The gripper of a bomb disposal robot rolls endlessly on a hollow shaft, and this part holds the shaft's two ball bearings, 40 x 52 x 7. From the front end, the bearings' front faces lie at 0 and 22 mm, and the shaft's tail ends at 40. Behind the rear bearing sits a circlip that needs a 52.6 mm bore to be spread. A gear plate with a 48 mm hole closes the front, and a flat sheet with a 42 mm hole, which clears the shaft's tail, closes the rear. Four M4 screws run through from rear to front at the corners of a 47 x 39 mm rectangle. A motor passes 37 mm from the axis. The gripper holds 5 kg, 194 mm ahead of the front bearing's middle, in rain and dust. Thirty a year.

5 kg at 194 mm on bearings 22 mm apart puts 49 x 194 / 22 = 430 N on the rear one and about 480 on the front. That is modest, but the two seats must be in line, so I turn the housing from 6061-T6 bar, 70 mm across and 40 long. That leaves 2 mm to the motor.

Both seats are 52 mm. Between them a 48 mm bore forms a shoulder for each outer ring: the front bearing sits between its shoulder and the gear plate, and the rear one goes in from behind against its own. Behind the rear seat the bore opens to 53.5, so the circlip can be spread in place.

The screw holes are 4.5 mm, about 30.5 from the axis. They leave a little over 2 mm to the bearing seats and to the outside, and 1.5 to the wider rear bore, which is the thinnest metal here. They are drilled on the mill after turning. Anodising protects the outside.

The part in CadQuery (millimetres):

```python
"""Roll housing. Z runs forward along the roll axis: the front end lies at z = 97, the rear at z = 57."""

import cadquery as cq

ROLL_X = (56, 97)
ROLL_D = 70
ROLL_SCREWS = [(y, z) for y in (-23.5, 23.5) for z in (-19.5, 19.5)]
ROLL_SEATS = (68, 90)
SHIELD_T = 1  # thickness of the sheet that closes the rear, from z = 56 to 57
CLIP_ROOM = 53.5
CLEAR = {3: 3.4, 4: 4.5, 5: 5.5, 6: 6.6, 8: 9, 10: 11}


def across(spots):
    """Spots (a, b), turned a quarter about the axis to (-b, a)."""
    return [(-b, a) for a, b in spots]


ROLL_HOUSING = [(CLIP_ROOM / 2, ROLL_X[0] + SHIELD_T), (ROLL_D / 2, ROLL_X[0] + SHIELD_T), (ROLL_D / 2, ROLL_X[1]), (26, ROLL_X[1]), (26, ROLL_SEATS[1]), (24, ROLL_SEATS[1]), (24, ROLL_SEATS[0] + 7), (26, ROLL_SEATS[0] + 7),
                (26, ROLL_SEATS[0]), (CLIP_ROOM / 2, ROLL_SEATS[0] - 1)]

housing = (
    cq.Workplane("XZ")
    .polyline(ROLL_HOUSING)
    .close()
    .revolve(360, (0, 0, 0), (0, 1, 0))
    .faces("<Z or >Z")
    .edges("%CIRCLE")
    .chamfer(0.5)
    .faces(">Z")
    .workplane(origin=(0, 0, ROLL_X[1]))
    .pushPoints(across(ROLL_SCREWS))
    .hole(CLEAR[4])
)

result = housing
```
